To keep a drone's spray tank from lifting or shifting, a link on each side must join the frame's rail to a stud on the tank. Heights are from the rail's mid-height: two M5 screws, 40 mm apart, enter the rail at 20 mm, and an 8 mm sleeve stands out of the tank at 80 mm, centred between them. A 6 mm packer lies between rail and link up to 30 mm; above that, a 19 mm rubber buffer on the link's inner face presses on the tank with up to about 250 N. The tank's height and place vary slightly from moulding to moulding, chemicals drip here, and 240 links are wanted a year.

The buffer's push bends the link outward, away from the packer and hardest at the screws, so that is where it needs width. I make the foot 62 mm wide and taper it to 22 mm at the top, since the bending fades toward the stud.

The packer can't hold a link that bends away from it, so the lever runs from the screws: 80 - 20 = 60 mm. There the two holes leave 62 - 2 x 5.5 = 51 mm of width. A 3 mm plate then sees 250 x 60 / (51 x 3² / 6) = 196 MPa, just above the roughly 190 MPa at which 5052-H32 yields, so in that alloy the link could stay bent. I therefore choose 6061-T6 sheet, which yields at about 275 MPa, 1.4 times that stress. It bends less readily in the press, but this link is flat. At 2 mm it would see about 440 MPa and stay bent in either alloy.

The sleeve passes through a 9 mm hole. The 0.5 mm of play all round takes up small differences between tanks, yet stops them from lifting or sliding. Two 5.5 mm holes take the rail's screws. The flat outline is laser cut, tumbled and anodised, with no bends to set.

The part in FreeCAD (millimetres):

```python
"""Tank retainer."""

import FreeCAD as App
import Part
from FreeCAD import Vector

Z = Vector(0, 0, 1)


def grid(xs, ys):
    return [(x, y) for x in xs for y in ys]


def both(size):
    return (size, -size)


RAIL_SLEEVE_D = 8
RETAINER_BOLTS = grid(both(20), (20,))
RETAINER_TOP = 80
RETAINER_T = 3  # 6061-T6 sheet; 5052-H32 could stay bent


def mirrored(points):
    return [*points, *[(-x, y) for x, y in points[::-1]]]


def through(points, d, z, depth):
    """Holes that go down from height z, or up if depth is negative."""
    return [Part.makeCylinder(d / 2, abs(depth), Vector(x, y, z), -Z if depth > 0 else Z) for x, y in points]


points = mirrored([(31, 8), (31, 34), (11, RETAINER_TOP + 10)])
t = RETAINER_T
r = 6
bores = through(RETAINER_BOLTS, 5.5, RETAINER_T, RETAINER_T) + through([(0, RETAINER_TOP)], RAIL_SLEEVE_D + 1, RETAINER_T, RETAINER_T)

plan = Part.Face(Part.makePolygon([Vector(x, y, 0) for x, y in [*points, points[0]]]))
p = plan.extrude(Z * t)
p = p.makeFillet(r, [e for e in p.Edges if e.BoundBox.ZLength > t / 2])
p = p.cut(bores)

result = p
Part.show(result)
```
